- Covers the display of a hand-held pipette. The display must read clearly when lit; the works must stay hidden when it is dark.
- Datum: handle axis at the handle's lower end; heights upward, depths forward.
- Sits in a pocket with its floor at depth 12.4. Pocket half width: 0 at height 15.5, 5.3 at 19.8, 8.7 at 29.5, 10.4 at 39, 12 at 60, 11 at 73.5.
- Keys share the pocket and begin at height 73.45.
- Its face continues the handle's skin: depth on the centreline 13.7 at height 15.5, 15.2 at 30, 16 from 50 to 70; about 13.3 at the widest edges.
- Display: 19 x 33.4, centred at height 55.3, behind an opening of 17.4 x 31.4 in the pocket floor.
- Finger pressure, ethanol wipes.
- 10,000 a year.

Smoked polycarbonate does both optical jobs: a lit display shines through it and the dark works do not show. It is injection moulded, with the front face cut to the handle's skin so that no step catches a glove or a wipe.

The outline follows the pocket with 0.1 mm of clearance and ends square at height 73.3, just short of the keys. Its edge leans in 0.3° towards the front for release.

A solid window would be 3.6 mm thick over the display. A hollow the size of the floor's opening, 17.4 x 31.4 mm, brings that down to about 1.5 mm. Round the hollow the back stays flat on the pocket floor, which gives the adhesive a closed frame. The pointed foot stays solid, up to about 3.3 mm thick; sinking there has to be watched in moulding.

The part in build123d (millimetres):

```python
"""Window."""

from functools import cache
from math import cos, hypot, pi, radians, sin, tan
from build123d import *

DRAFT = 0.6
FRONT = -1
ROWS = [(0, 11.6, 11.6, 11.6, 2, -0.01), (10, 11.9, 13, 12.5, 2.3, 0), (20, 12.3, 14.3, 13.9, 2.7, 0), (30, 13, 15.2, 15.7, 3.1, 0),
        (40, 13.9, 15.7, 17.4, 3.4, 0), (50, 14.7, 16, 18.5, 3.7, 0), (60, 15, 16, 18.8, 3.8, 0), (70, 14.9, 16, 18.7, 3.8, 0),
        (80, 14.4, 15.8, 18.5, 3.6, 0), (88, 14, 15.6, 18.6, 3.2, 0.02), (93, 14.1, 15.7, 19.6, 2.9, 0.05),
        (96.5, 15, 16.4, 21.8, 2.6, 0.08), (99.4, 17, 18, 25, 2.3, 0.1)]
PANEL = [(0, 15.5), (2.6, 16.4), (5.3, 19.8), (7.3, 24.6), (8.7, 29.5), (10.4, 39), (11.5, 49), (12, 60), (11, 73.5), (8.6, 83.6),
         (6.3, 89), (3.5, 93), (0, 94.5)]  # half the outline round window and keys
WINDOW_TOP = 73.3
POCKET_Y = -12.4
DISPLAY, DISPLAY_Z = (19, 33.4, 1.5), 55.3


def upright(y):
    """The plane at y, seen from the front: x to the right, z up."""
    return Plane.XZ.offset(-y)


def stand(solid, plane, places, length, mode):
    add([plane.location * Pos(*place) * Rot(180 * (length < 0), 0, 0) * solid for place in places], mode=mode)


def rib(plane, places, size, length, taper=DRAFT, mode=Mode.ADD):
    """Square ribs or slots that stand on the plane and narrow by taper."""
    (w, h), less = size, abs(length) * tan(radians(taper))
    stand(Rot(90, 0, 0) * Pos(-w / 2, 0, -h / 2) * Solid.make_wedge(w, abs(length), h, less, less, w - less, h - less), plane, places, length, mode)


def section(side, z, half, front, rear, fullness, rise):
    """Points on the front or rear half of a rounded section, which leans in from the parting plane."""
    depth, n, rise = (front, fullness, rise) if side == FRONT else (rear, min(fullness, 2.5), min(rise, 0.01))
    points = []
    for k in range(17):
        c, s = cos(k * pi / 16), abs(sin(k * pi / 16))
        r = (abs(c) ** n + s ** n) ** (-1 / n)
        y = depth * r * s
        points.append(((half - y * 0.02 * (n - 1.5)) * r * c, side * y, z - rise * y))
    return points


def lofted(side, rows):
    """A smooth half body through the rows, closed by flat faces."""
    skin = Face.make_surface_from_array_of_points([section(side, *row) for row in rows], tol=0.005, min_deg=3, max_deg=3)
    foot, *seams, top = skin.edges().sort_by(Axis.Z)
    chords = [Edge.make_line(edge @ 0, edge @ 1) for edge in (foot, top)]
    return Solid(Shell([skin, *[Face(Wire(rim)) for rim in ([foot, chords[0]], [top, chords[1]], seams + chords)]])).fix()


@cache
def handle(side, inset=0):
    """One half of the handle's solid shape, inset under its skin."""
    rows = []
    for below, row, above in zip([ROWS[0], *ROWS], ROWS, [*ROWS[1:], ROWS[-1]]):
        sizes = [row[i] - inset * hypot(1, (above[i] - below[i]) / (above[0] - below[0])) for i in (1, 2, 3)]
        rows.append((row[0], *sizes, *row[4:]))
    return lofted(side, rows)


@cache
def panel(grow=0):
    """The pointed oval round window and keys."""
    points = [Vector(*p) for p in PANEL + [(-x, z) for x, z in PANEL[-2:0:-1]]]
    oval = Edge.make_spline(points, periodic=True)
    return Face(Wire([Edge.make_spline([p + oval.tangent_at(p).rotate(Axis.Z, -90) * grow for p in points], periodic=True)]))


def raised(outline, y0, y1, taper=0, mode=Mode.ADD):
    """An outline on the front, drawn from y0 forward to y1 and narrowing by taper."""
    face, box = outline.face(), outline.bounding_box()
    far = face.scale(1 - 2 * (y0 - y1) * tan(radians(taper)) / min(box.size.X, box.size.Y), about=box.center())
    if taper:
        add(Solid.make_loft([(upright(y0) * face).outer_wire(), (upright(y1) * far).outer_wire()], ruled=True), mode=mode)
    else:
        extrude(upright(y0) * face, y0 - y1, dir=(0, -1, 0), mode=mode)


with BuildSketch() as outline:
    add(panel(-0.1))
    split(bisect_by=Plane.XZ.offset(-WINDOW_TOP), keep=Keep.TOP)
with BuildPart() as hollow:
    rib(upright(POCKET_Y), [(0, DISPLAY_Z)], (DISPLAY[0] - 1.6, DISPLAY[1] - 2), 5)
    add(handle(FRONT, 1.5), mode=Mode.INTERSECT)
with BuildPart() as window:
    raised(outline.sketch, POCKET_Y, -20, DRAFT / 2)
    add(handle(FRONT), mode=Mode.INTERSECT)
    add(hollow.part, mode=Mode.SUBTRACT)

result = window.part
```
